The lever carries a pet toy's pedal and drives its gears, turning on a fixed 4 mm steel pin from 10 degrees above level to 5 below at the pedal end. With the pin as datum and the lever level, the pedal's four 5.4 mm screw bosses stand at height 2.6, at 59.5 and 72 mm to the rear and 6.2 mm either side; forward, 55 mm away and 8 degrees above level, is the axis of a 10-tooth pinion of module 1, 20 degrees, shifted by +0.4. The lever leaves its case by a slot 7.4 mm wide, between bosses 25.6 mm apart along the pin, and a return spring of 9 mm inside diameter pushes it with 12 N, 18 mm out. Gear torque reaches 0.68 N m, and a heavy paw on the lowered pedal leaves 17 N on the pin; 100,000 a year.

Teeth, bearing and beam in one piece point to moulded acetal, which is stiff and slides well on steel.

Fifteen degrees of a 100-tooth wheel pass 4.2 teeth, so eight teeth leave enough for overlap at both ends. They are shifted by -0.4, which keeps the 55 mm centres. At 0.68 N m they carry 13.5 N over a 6 mm face.

The arm is an I-section, 6 mm wide with 2 mm web and flanges, which passes the slot and cools evenly. At the nearest pedal screws the paw leaves 17 × 60 = 1,020 N mm, about 20 MPa on a section 7.6 mm deep.

The hub is 8 mm across and 25.2 mm long, so it steadies the pedal and the spring fits over it. Its bore is 4.2 mm in the middle 8 mm and widens outward to release. A rib 2 mm thick catches the spring's leg. A plate 19 mm wide takes the pedal's screws.

CAD program (CadQuery, mm):

```python
"""Lever. An I-section lever: the pedal's seat at one end, eight teeth of a 100-tooth wheel at the other."""

import math
import cadquery as cq

WALL = 2.0  # of the arm's flanges
THIN = 1.5  # how far the arm runs into the toothed rim
FINE_DRAFT = 0.6
PLAY, LEAD_IN = 0.2, 0.3
SCREW_L = 8
SCREW_CLEAR = 2.9
MODULE, PRESSURE, SHIFT, BACKLASH = 1, 20, 0.4, 0.1  # the backlash comes off each wheel
SECTOR_TEETH = 100
SECTOR_CUT = 8
CENTRES_SLOPE = 8
PIVOT_D = 4
PEDAL_TILT = 3
PEDAL_SCREWS = [(x, side * 6.2) for x in (-59.5, -72) for side in (-1, 1)]
SEAT_X, SEAT_Z, SEAT_W = (-75.5, -55), (0.3, 2.6), 19
LEVER_W, LEVER_WEB, LEVER_TOP, LEVER_BELLY = 6, 2, 7.5, [(-75, 0.5), (-63, 0.5), (-54, -1.1), (-12, -2.5), (-4, -4.5), (4, -4.5)]
HUB_D, HUB_Y, HUB_LAND, SECTOR_RIM, SECTOR_FLARE_X = 8, 12.6, 4, 46, 14
WIRE_D = 1.4
COIL_R = 5.2
SPRING_TURN = 25
SPRING_Y = -12.2
SPRING_PEG_AT = 18
SPRING_RIB = (2, 6)
NEAR = (0, -1, 0)
FAR = (0, 1, 0)


def tan(degrees):
    return math.tan(math.radians(degrees))


def polar(r, degrees):
    return r * math.cos(math.radians(degrees)), r * math.sin(math.radians(degrees))


def post(base, way, length, d, draft=0.0):
    """A round boss or hole, d across at its base. Draft narrows it along the way."""
    if draft:
        return cq.Solid.makeCone(d / 2, d / 2 - length * tan(draft), length, cq.Vector(*base), cq.Vector(*way))
    return cq.Solid.makeCylinder(d / 2, length, cq.Vector(*base), cq.Vector(*way))


def bar(base, way, length, wide, high, draft=0.0):
    """A rib or slot along Y or Z, wide in X and high in the third axis at its base. Draft narrows it along the way."""
    less = 2 * length * tan(draft)
    return (
        cq.Workplane(cq.Plane(origin=base, xDir=(1, 0, 0), normal=way))
        .rect(wide, high)
        .workplane(offset=length)
        .rect(wide - less, high - less)
        .loft(ruled=True)
    )


def lead_in(base, way, d):
    """The chamfer at the mouth of a bore."""
    return post(base, way, 2 * LEAD_IN, d + 2 * LEAD_IN, 45)


def outline(corners, inset):
    """The corners (x, y) of a counterclockwise outline, drawn in by inset."""
    points = []
    for (ax, ay), (bx, by), (cx, cy) in zip(corners[-1:] + corners[:-1], corners, corners[1:] + corners[:1]):
        before, after = math.atan2(by - ay, bx - ax), math.atan2(cy - by, cx - bx)
        inward, reach = (before + after + math.pi) / 2, inset / math.cos((after - before) / 2)
        points.append((bx + reach * math.cos(inward), by + reach * math.sin(inward)))
    return points


def involute(angle):
    return math.tan(angle) - angle


def half_tooth(teeth, shift, r):
    """Half the angle of an involute tooth at radius r, in degrees."""
    pitch = MODULE * teeth / 2
    base, thick = pitch * math.cos(math.radians(PRESSURE)), MODULE * (math.pi / 2 + 2 * shift * tan(PRESSURE)) - BACKLASH
    return math.degrees(thick / (2 * pitch) + involute(math.radians(PRESSURE)) - involute(math.acos(min(base / r, 1))))


def gear(teeth, shift, tip, first, count, rim):
    """The outline of count involute teeth on a rim, with the first at that angle."""
    pitch, step = MODULE * teeth / 2, 360 / teeth
    root = pitch - MODULE * (1.25 - shift)
    flank = [(r, half_tooth(teeth, shift, r)) for r in (root + (tip - root) * f for f in (0, 0.1, 0.3, 0.6, 1))]
    foot, places = flank[0][1], [first + k * step for k in range(count)]
    ends = places[0] - foot, places[-1] + foot
    sketch = (
        cq.Workplane("XZ")
        .moveTo(*polar(rim, ends[1]))
        .threePointArc(polar(rim, sum(ends) / 2), polar(rim, ends[0]))
        .lineTo(*polar(root, ends[0]))
    )
    for at in places:
        sketch = (
            sketch.spline([polar(r, at - half) for r, half in flank[1:]], includeCurrent=True)
            .lineTo(*polar(tip, at + flank[-1][1]))
            .spline([polar(r, at + half) for r, half in flank[-2::-1]], includeCurrent=True)
        )
        if at != places[-1]:
            sketch = sketch.threePointArc(polar(root, at + step / 2), polar(root, at + step - foot))
    return sketch.close()


def sector_rim(part_of_arc):
    return polar(SECTOR_RIM + THIN, CENTRES_SLOPE + PEDAL_TILT + part_of_arc * (SECTOR_CUT - 0.6) * 360 / SECTOR_TEETH)


plan = [*LEVER_BELLY, *(sector_rim(k / 6) for k in (-3, -1, 1, 3)), (SECTOR_FLARE_X, LEVER_TOP), (LEVER_BELLY[0][0], LEVER_TOP)]
seat_l, step = SEAT_X[1] - SEAT_X[0], 360 / SECTOR_TEETH

part = (
    cq.Workplane("XZ")
    .polyline(plan)
    .close()
    .workplane(offset=LEVER_W / 2)
    .polyline(outline(plan, LEVER_W / 2 * tan(FINE_DRAFT)))
    .close()
    .loft(ruled=True)
)
pocket = cq.Workplane("XZ", origin=(0, -LEVER_WEB / 2, 0)).polyline(outline(plan, WALL)).close().extrude(LEVER_W)
seat = bar((sum(SEAT_X) / 2, 0, sum(SEAT_Z) / 2), NEAR, SEAT_W / 2, seat_l, SEAT_Z[1] - SEAT_Z[0] + SEAT_W / 2 * tan(FINE_DRAFT), FINE_DRAFT)
bore = PIVOT_D + PLAY
part = (
    part.cut(pocket)
    .union(seat)
    .union(cq.Workplane(obj=post((0, 0, 0), NEAR, HUB_Y, HUB_D, FINE_DRAFT)))
    .cut(cq.Workplane(obj=post((0, 0, 0), NEAR, HUB_LAND, bore)))
    .cut(cq.Workplane(obj=post((0, -HUB_LAND, 0), NEAR, HUB_Y, bore, -FINE_DRAFT)))
    .cut(cq.Workplane(obj=lead_in((0, -HUB_Y, 0), FAR, bore + PLAY)))
    .mirror("XZ", union=True)
)

teeth = gear(
    SECTOR_TEETH,
    -SHIFT,
    MODULE * (SECTOR_TEETH / 2 + 1 - SHIFT),
    CENTRES_SLOPE + PEDAL_TILT - step * (SECTOR_CUT - 1) / 2,
    SECTOR_CUT,
    SECTOR_RIM,
).extrude(LEVER_W / 2, both=True)

# the rib behind which the spring's outer leg is hooked
rib_y = SPRING_Y - WIRE_D / 2 - PLAY / 2
rib = bar((SPRING_PEG_AT, rib_y, -COIL_R - (WIRE_D + SPRING_RIB[1]) / 2), FAR, -rib_y, *SPRING_RIB, -FINE_DRAFT)
rib = rib.rotate((0, 0, 0), (0, 1, 0), -SPRING_TURN - PEDAL_TILT)

lever_holes = (
    cq.Workplane("XY", origin=(0, 0, SEAT_Z[1] + 1))
    .pushPoints(PEDAL_SCREWS)
    .circle(SCREW_CLEAR / 2)
    .extrude(-2 * SCREW_L)
)

result = part.union(teeth).union(rib).cut(lever_holes)
```
